A drone's arm folds by hand about a vertical hinge and must click into place at both ends. The motor twists it with up to 0.014 N m; it should let go at about 0.035 N m.

What the spring meets, from the hinge axis:

- A hub 12 mm in diameter, with two notches of 1.6 mm radius, 0.55 mm deep. At each stop the notch is still 3° short of home, so the spring must keep pushing.
- Two slotted posts, each 1.2 mm thick at the top and 1.4 mm at height 0, 10.6 and 15 mm to one side of the axis. Their 1 mm slots span 6.05 to 7.05 mm and 6.31 to 7.31 mm from it.
- The first slot's floor is at height 0, the second's at 1 mm. A ceiling lies at 6 mm.

The spring is pushed in from above, where a ramp widens the first slot to 7.6 mm from the axis, so that the leaf clears the hub and bends as it goes down. Left and right hinges are mirror images, and one design should serve both. Yearly need: 400,000, for dry indoor and garden use.

A leaf that bends over the first post and hooks its tail in the second needs no fastener. I blank it from hard 301 stainless strip, 0.3 mm thick and 5.8 mm high, and form a round nose that stands 1 mm from its face.

Overhanging 10.6 mm with 4.4 mm between the posts, it has 3EI / (10.6² × 15) = 4.5 N a mm. Forming its root 6° beyond the position in which it sits adds 1.1 mm of bend, so it presses with 5 N in a notch. The rim lifts it 0.29 mm more, to 6.3 N. At the first post that gives 6.3 × 10.6 / 0.087 = 770 MPa, below the yield of full-hard strip, about 965 MPa.

Notches 1.5 mm wide and 1 mm deep straddle the second post and keep the leaf from sliding along. They are cut in both edges, so the same spring works upside down on the other side.

The part in OpenSCAD (millimetres):

```openscad
// Detent spring. A steel leaf along y, drawn as it sits, its face on x = 0; its nose drops into the hub's notches.
// The hinge axis is at x = 6.75, y = 0, and the first slot's floor at z = -2.9.

$fn = 96;

LEAF_H = 5.8;
LEAF_T = 0.3;
LEAF_BEND = 1.2;
LEAF_VEE = 1.6;
LEAF_TIP = 3;
// from the nose: the fork that it bends over, the fork that holds its tail, and its end
LEAF_ROOT = 10.6;
LEAF_HEEL = 15;
LEAF_END = 17;
LEAF_SET = 5;
// in both edges at the heel, so that one spring serves left and right
LEAF_NOTCH_W = 1.5;
LEAF_NOTCH_DEPTH = 1;

function heading(a, b) = atan2(b.y - a.y, b.x - a.x);
function left(angle) = [-sin(angle), cos(angle)];

// The arc that rounds corner b of a line a-b-c to a radius, moved to the left by shift.
function bend(a, b, c, radius, shift) =
    let (
        come = heading(a, b),
        turn = heading(b, c) - come,
        sense = sign(turn),
        run = radius * tan(abs(turn) / 2),
        centre = b - run * [cos(come), sin(come)] + sense * radius * left(come),
        steps = ceil($fn * abs(turn) / 360)
    )
    [for (i = [0:steps]) centre + (shift - sense * radius) * left(come + turn * i / steps)];

// One side of a line with rounded corners, moved to the left by shift.
function side(line, radius, shift) =
    let (last = len(line) - 1)
    [
        line[0] + shift * left(heading(line[0], line[1])),
        for (k = [1:last - 1]) each bend(line[k - 1], line[k], line[k + 1], radius, shift),
        line[last] + shift * left(heading(line[last - 1], line[last]))
    ];

module trace(line, radius, line_width) {
    back = side(line, radius, -line_width / 2);
    polygon(concat(
        side(line, radius, line_width / 2),
        [for (i = [len(back) - 1:-1:0]) back[i]]
    ));
}

// A detent spring from its face, with these three places along it. Its notches straddle the fork at the heel.
module leaf_outline(tip, heel, end) {
    edge = LEAF_H / 2;
    corner = LEAF_T / 2;
    half = LEAF_NOTCH_W / 2;
    lower = [
        [end, -edge],
        [heel - half, -edge],
        [heel - half, LEAF_NOTCH_DEPTH - edge],
        [heel + half, LEAF_NOTCH_DEPTH - edge],
        [heel + half, -edge],
        [tip, -edge]
    ];
    offset(r = corner) offset(r = -2 * corner) offset(delta = corner)
        polygon(concat(lower, [for (i = [len(lower) - 1:-1:0]) [lower[i].x, -lower[i].y]]));
}

middle = -LEAF_T / 2;
tail = LEAF_END + 1;
line = [
    [middle + (tail - LEAF_ROOT) * tan(LEAF_SET), -tail],
    [middle, -LEAF_ROOT],
    [middle, -LEAF_VEE],
    [middle + LEAF_VEE, 0],
    [middle, LEAF_VEE],
    [middle, LEAF_TIP + 1]
];

intersection() {
    linear_extrude(2 * LEAF_H, center = true)
        trace(line, radius = LEAF_BEND + LEAF_T / 2, line_width = LEAF_T);
    rotate([90, 0, 90])
        linear_extrude(2 * LEAF_H, center = true)
            leaf_outline(LEAF_TIP, -LEAF_HEEL, -LEAF_END);
}
```
